- Floor of a U-shaped drawer that passes round a basin's drain pipe.
- Datum: centre line and back face of the box.
- Box walls: inner faces 427 mm apart and 370 mm front to back, the rear one 15 mm from the datum. Grooves 6.2 mm wide, 6 mm deep; the floor is glued into the front one only.
- Notch walls: stand on the floor, glued to it. The two long ones face each other 140 mm apart; the cross wall's rear face is 157 mm from the datum.
- Runners: two, 24 mm wide, 200 mm each side of centre, under the floor, which must lie 6 mm below the grooves.
- Clips: screwed on from below with 9 mm of thread, 150 and 172 mm each side, 368 mm from the datum.
- Load: 300 N.
- Damp air; sheet thickness varies by 0.5 mm.
- 600 a year.

The load hangs between two runners whose inner edges are 376 mm apart. With all 300 N at mid-span, M = 300 × 0.376 / 4 = 28 Nm. The uncut front part is about 233 mm long, and at 12 mm thick it sees 5 MPa, which is low for plywood.

Twelve millimetres would need very wide grooves in the walls, so the edge is rebated from below to a 6 mm lip that enters 5.5 mm. Routing the lip to size also removes the sheet's 0.5 mm variation, while the full thickness rests on the runners.

The notch is 140 mm wide and ends 157 mm from the back, flush with the walls that stand round it. Its inner corners have a 5 mm radius for the cutter.

Pilot holes for the clips are 2.8 mm wide and 9 mm deep, so they don't break through. The piece is varnished, but for the lip and a 15 mm strip on top round the notch, which are masked for the glue and for the lip's 0.2 mm of play in the grooves.

The part in CadQuery (millimetres):

```python
"""Notched bottom. x = 0 is the centre line and y = 0 the middle of the box, whose back face lies at y = 200."""

import cadquery as cq

MID_BAY = 468
TONGUE = 5.5
BOX_L = 400
WALL = 15
BOX_SIDE_GAP = 5.5
BOTTOM_T = 12
BOTTOM_LIP = 6
NOTCH_W = 140
NOTCH_L = 172
RUNNER_IN = 34
CLIP_HOLES = ((28, 32), (50, 32))
BOTH = (-1, 1)


def box_width(bay):
    return bay - 2 * BOX_SIDE_GAP


def clip_screws(bay):
    return [(s * (bay / 2 - RUNNER_IN - x), y) for s in BOTH for x, y in CLIP_HOLES]


def bottom(bay):
    """z = 0 is the underside, which is rebated all round."""
    wide, long = box_width(bay) - 2 * WALL, BOX_L - 2 * WALL
    lip = (
        cq.Workplane("XY", origin=(0, 0, BOTTOM_T - BOTTOM_LIP))
        .rect(wide + 2 * TONGUE, long + 2 * TONGUE)
        .extrude(BOTTOM_LIP)
    )
    screws = (
        cq.Workplane("XY")
        .pushPoints([(x, y - BOX_L / 2) for x, y in clip_screws(bay)])
        .circle(2.8 / 2)
        .extrude(9)
    )
    return (
        cq.Workplane("XY")
        .rect(wide - 1, long - 1)
        .extrude(BOTTOM_T)
        .union(lip)
        .cut(screws)
    )


notch = (
    cq.Workplane("XY")
    .center(0, BOX_L / 2)
    .rect(NOTCH_W, 2 * (NOTCH_L - WALL))
    .extrude(BOTTOM_T)
    .edges("|Z")
    .fillet(5)
)

result = bottom(MID_BAY).cut(notch)
```
